A small pinion drives the output gear of a steering servo, and is itself driven by a wheel fixed to it. Heights are in mm above the washer that it runs on.

- It turns freely on a hardened 2 m6 pin, between the washer (3 across) at 0 and a brass bush at 5.4. It needs 0.2 of end play.
- Output gear: 31 teeth, module 0.5, 20°, shifted −0.19, tip 16.3, at 10.6 centres, from 0 to 3.0. The ratio is 31:11.
- The driving wheel is 1.7 thick, from 3.4 to 5.1, and must never slip or touch the bush.
- Torque is 0.36 N m at stall, in both directions; speed is up to 360 rpm on 6 V, in grease.
- Any play on the pin is felt at the steering.

With 11 teeth, a 20° pinion is undercut unless it is shifted by about 0.36 of a module, so I shift it by 0.4. It is turned and reamed from 16MnCr5 bar, hobbed along its whole 5.2 mm and case-hardened for the load on its flanks.

The same teeth fix the wheel. Over 1.8 mm they are turned down from 6.9 to 5.9 mm, and this stub is pressed into a matching toothed hole. It can't slip, and the shoulder left by the full teeth sets the wheel's height. The stub stands 0.1 mm out of the wheel, so only the pinion's smooth end meets the bush.

Pressing closes the bore by a few thousandths of a millimetre. I ream it to 2.015 mm to keep a close running fit on the pin. It is too small to grind after hardening, so each one is gauged with its wheel on, and lapped if tight.

The part in build123d (millimetres):

```python
"""Pinion 3, drawn upside down: its stub's end is on z = 0, and the end that runs on the washer is at z = 5.2."""

from collections import namedtuple
from math import acos, cos, pi, radians, sin, tan
from build123d import *

Gear = namedtuple("Gear", "module teeth shift tip thinned")
PRESSURE_ANGLE = 20


def involute(angle):
    return tan(angle) - angle


def stage(module, teeth, tips, centres, shift, backlash):
    """A pinion with full teeth, and its wheel: shifted to suit the centres, and thinned by the whole backlash."""
    pressure = radians(PRESSURE_ANGLE)
    working = acos(module * sum(teeth) / 2 * cos(pressure) / centres)
    both = sum(teeth) * (involute(working) - involute(pressure)) / (2 * tan(pressure))
    return Gear(module, teeth[0], shift, tips[0], 0.0), Gear(module, teeth[1], both - shift, tips[1], backlash)


def root_d(gear):
    return gear.module * (gear.teeth - 2.5 + 2 * gear.shift)


IDLER_CENTRES = 8.8
OUTPUT_CENTRES = 10.6
PINION_2, WHEEL_3 = stage(0.4, (10, 34), (5.12, 14.06), IDLER_CENTRES, 0.42, 0.02)
PINION_3, OUTPUT_WHEEL = stage(0.5, (11, 31), (6.9, 16.3), OUTPUT_CENTRES, 0.4, 0.02)
LEAD_IN = 0.3
Stack = namedtuple("Stack", "pinion wheel length stub_d stub_l face bore")
GEAR_3 = Stack(PINION_3, WHEEL_3, 5.2, 5.9, 1.8, 1.7, 2.015)


def toothed(gear):
    """Involute teeth, the first on +x."""
    pressure, pitch_r = radians(PRESSURE_ANGLE), gear.module * gear.teeth / 2
    base_r, root_r, tip_r = pitch_r * cos(pressure), root_d(gear) / 2, gear.tip / 2
    thickness = gear.module * (pi / 2 + 2 * gear.shift * tan(pressure)) - gear.thinned

    def flank(r, side, tooth=0):
        roll = acos(min(base_r / r, 1))
        turn = 2 * pi * tooth / gear.teeth + side * (thickness / (2 * pitch_r) + involute(pressure) - involute(roll))
        return r * cos(turn), r * sin(turn)

    fillet_r = root_r + gear.module / 4  # the root is rounded below the mate's tip
    start_r = base_r if base_r - fillet_r > 0.04 else fillet_r
    with BuildLine() as one_pitch:
        for side in (-1, 1):
            Spline([flank(start_r + (tip_r - start_r) * k / 4, side) for k in range(5)])
            if start_r > fillet_r:
                Line(flank(fillet_r, side), flank(start_r, side))
        RadiusArc(flank(tip_r, -1), flank(tip_r, 1), -tip_r)
        ThreePointArc(flank(fillet_r, 1), flank(root_r, 0, 0.5), flank(fillet_r, -1, 1))
    with BuildSketch() as teeth:
        make_face([edge.rotate(Axis.Z, 360 * k / gear.teeth) for k in range(gear.teeth) for edge in one_pitch.edges()])
    return teeth.sketch


def half_section(points):
    """A turned outline of (radius, height) points, to revolve about z."""
    with BuildSketch(Plane.XZ) as section:
        Polygon(*points, align=None)
    return section.sketch


def bore_section(d, low, high, lead=LEAD_IN / 2):
    """A through bore, chamfered at both mouths."""
    r = d / 2
    return half_section([(0, low), (r + lead, low), (r, low + lead), (r, high - lead), (r + lead, high), (0, high)])


stack = GEAR_3

# The bore is too small to grind: it is reamed before hardening; each is tried with a plug gauge once its wheel is on, and lapped if tight
with BuildPart() as part:
    extrude(toothed(stack.pinion), amount=stack.length)
    stub = stack.stub_d / 2
    revolve(half_section([(stub - LEAD_IN / 2, 0), (stub, LEAD_IN), (stub, stack.stub_l), (2 * stub, stack.stub_l), (2 * stub, 0)]), mode=Mode.SUBTRACT)
    revolve(bore_section(stack.bore, 0, stack.length), mode=Mode.SUBTRACT)

result = part.part
```
